Design the piece that clamps a hub motor's fixed axle onto its swing arm. Two go into each robot, so 600 a year.

All sizes are from the axle's axis. The axle is 16 mm in diameter, with one flat 6.5 mm below the axis. That flat must rest on the arm's top face, which is 32 mm wide. The arm has four M8 threads, 8 mm to each side of its centreline and 24 mm before and behind the axle. Two 5 mm dowels stand 8 mm out of it on the centreline, 14 mm before and behind; they set the wheel's toe. A steel cap lies on top of your piece, its underside 42 mm above the axis, and the M8 bolts pass through both at 10 N m.

The motor's peak torque is 13 N m. The tyre runs 48 mm outboard of the arm's centreline and may carry 360 N. Expect splashes from damp floors.

The clamp force has to go through the axle's flat, not past it. I therefore end the block 5.5 mm below the axis, which leaves the flat 1 mm proud of it. The bolts then press the axle onto the arm before block and arm can meet.

At 10 N m an M8 bolt pulls about 10 / (0.2 x 0.008) = 6.2 kN, so four give 25 kN. The flat is 9.3 mm wide, and the axle would rock only at 25 kN x 4.6 mm = 115 N m, far above 13. Over the 16 x 32 mm bore the pressure is about 49 MPa, which 6061-T6 aluminium bears.

The block is 32 mm wide like the arm, 64 mm long and 47.5 mm high, up to the cap. It is sawn from flat bar. The bore is reamed while it is still closed, so the tool can't wander, and the mill then faces it open. A round 5.02 mm hole in front and a slot behind, both 10 mm deep, take the dowels. Two round holes won't do: with 0.02 mm of play on each dowel, the 28 mm pitches of arm and block could differ by 0.02 mm at most, but two pieces milled to ±0.02 mm can differ by 0.04 mm, and then the block wouldn't go on. The slot is 5.02 mm wide and 6.02 mm long and points at the front hole, so it takes up the difference; its sides still set the toe. Anodising protects it.

The part in CadQuery (millimetres):

```python
"""Axle block. The axle's flat stands 1 mm proud of the open bore, so that the swing arm grips it.

z = 0 is the block's underside, 5.5 mm below the axle's axis, which runs along x.
"""

import math
import cadquery as cq

CHAMFER = 0.5
CLEAR = {3: 3.4, 4: 4.5, 5: 5.5, 6: 6.6, 8: 9}  # ISO 273, medium
POINT = math.tan(math.radians(31))  # a twist drill's point, for each mm of radius
WHEEL_D = 165
AXLE_Z = WHEEL_D / 2
AXLE_D = 16
AXLE_FLAT = 6.5
ARM_W = 32
BLOCK_L, BLOCK_H, BLOCK_Z, CLAMP_PITCH = 64, 47.5, AXLE_Z - AXLE_FLAT + 1, (16, 48)
BLOCK_DOWEL = (5, 16)
BLOCK_DOWEL_Y = 14
BLOCK_DOWEL_DEEP = 10
DOWEL_TIGHT = 0.02
DOWEL_SLOT = 1  # the rear dowel stands in a slot, so much longer than wide

SIDES = (-1, 1)
BLOCK_DOWELS = [(0, side * BLOCK_DOWEL_Y) for side in SIDES]


def blind_hole(d, depth):
    """A drilled or reamed hole that goes up from z = 0."""
    return (
        cq.Workplane("XZ")
        .polyline([(0, 0), (0, depth + d / 2 * POINT), (d / 2, depth), (d / 2, 0)])
        .close()
        .revolve(360, (0, 0, 0), (0, 1, 0))
    )


block = cq.Workplane("XY").box(ARM_W, BLOCK_L, BLOCK_H, centered=(True, True, False))
for side in SIDES:
    face = cq.Plane(origin=(side * ARM_W / 2, 0, AXLE_Z - BLOCK_Z), xDir=(0, 1, 0), normal=(side, 0, 0))
    block = (
        block.copyWorkplane(cq.Workplane(face))
        .pushPoints([(0, 0)])
        .cskHole(AXLE_D, AXLE_D + 2 * CHAMFER, 90)
    )

block = block.cut(cq.Workplane("XY").rarray(*CLAMP_PITCH, 2, 2).circle(CLEAR[8] / 2).extrude(BLOCK_H))

rear, front = BLOCK_DOWELS
dowel_d = BLOCK_DOWEL[0] + DOWEL_TIGHT
block = block.cut(blind_hole(dowel_d, BLOCK_DOWEL_DEEP).translate((*front, 0)))
# the slot points at the front hole
block = block.cut(
    cq.Workplane("XY").pushPoints([rear]).slot2D(DOWEL_SLOT + dowel_d, dowel_d, 90).extrude(BLOCK_DOWEL_DEEP)
)

result = block
```
